The upper run of a robot's rubber track needs support between sprocket and idler. A pair of rollers does that on each side, one roller at each end of a shared axle. Design the roller. Distances run outwards from the track's centre plane.

- Track: its smooth inner face passes 50 mm above the axle. Guide horns reach out to 24 mm, and the belt's edge is at 75 mm.
- The fixed bearing housing ends at 23.5 mm, and the frame plate around it at 24 mm.
- Hub: a 23.95 mm journal, then a 46 mm flange whose inner face is at 52 mm. Three M4 × 16 screws on a 36 mm circle pass through its 3.5 mm thickness into the roller.
- The track's weight puts at most 32 N on a pair. It runs at 0.83 m/s, about 160 rpm.
- Grit and water, no lubrication.
- 480 a year.

With at most 16 N on each roller, strength doesn't matter. Wear, rust and noise against the rubber do, so I choose nylon, PA6. At 480 a year a mould is hard to justify, and a section this thick would sink in one. The roller is turned from a slice of cast rod.

Its diameter is 100 mm, to meet the track 50 mm above the axle. It starts at 26 mm from the centre plane, which clears the guide horns and the frame plate by 2 mm and the housing by 2.5 mm, and is 28 mm wide. The rim's edges are rounded so that they don't cut the belt, and the outer face tapers towards the rim.

The bore is 24.1 mm and slides on the hub. A recess 47 mm across and 2 mm deep takes the flange. The screws reach 12.5 mm into the nylon, about three diameters, so threads tapped straight into it are enough. They are 15 mm deep.

CAD program (CadQuery, mm):

```python
"""Carrier roller. z runs outwards from its inner face, which lies 26 mm from the track's centre plane."""

from math import cos, radians, sin
import cadquery as cq

ROLLER_D = 100
WHEEL_W = 28
HUB_D = 24
CAP_D = 46
CAP_SUNK = 2
CAP_PCD = 36
COARSE = {3: 0.5, 4: 0.7, 5: 0.8, 6: 1, 8: 1.25, 10: 1.5, 12: 1.75}


def ring(pcd, count, start=0):
    return [(pcd / 2 * cos(radians(start + 360 * k / count)), pcd / 2 * sin(radians(start + 360 * k / count))) for k in range(count)]


def tap_hole(d, thread, drilled):
    """The room of a blind tapped hole that goes down from z = 0."""
    core = round(d - COARSE[d] + 0.01, 1) / 2
    outline = [(0, 0), (d / 2, 0), (d / 2, -thread), (core, -thread), (core, -drilled), (0, -drilled - 0.6 * core)]
    return cq.Workplane("XZ").polyline(outline).close().revolve(360, (0, 0, 0), (0, 1, 0))


CAP_SCREWS = ring(CAP_PCD, 3, 90)
CAP_TAP = (4, 15, 18)


def wheel_outline(d):
    r, bore, sunk = d / 2, HUB_D / 2 + 0.05, WHEEL_W - CAP_SUNK
    points = [(bore, 0), (r, 0), (r, WHEEL_W - 2.5), (r - 16, WHEEL_W), (CAP_D / 2 + 0.5, WHEEL_W), (CAP_D / 2 + 0.5, sunk), (bore + 0.6, sunk), (bore, sunk - 0.6)]
    return cq.Sketch().polygon(points + points[:1]).vertices(">X").fillet(3).reset()


d = ROLLER_D

hole = tap_hole(*CAP_TAP)
disc = cq.Workplane("XZ").placeSketch(wheel_outline(d)).revolve(360, (0, 0, 0), (0, 1, 0))
for x, y in CAP_SCREWS:
    disc = disc.cut(hole.translate((x, y, WHEEL_W - CAP_SUNK)))

result = disc
```
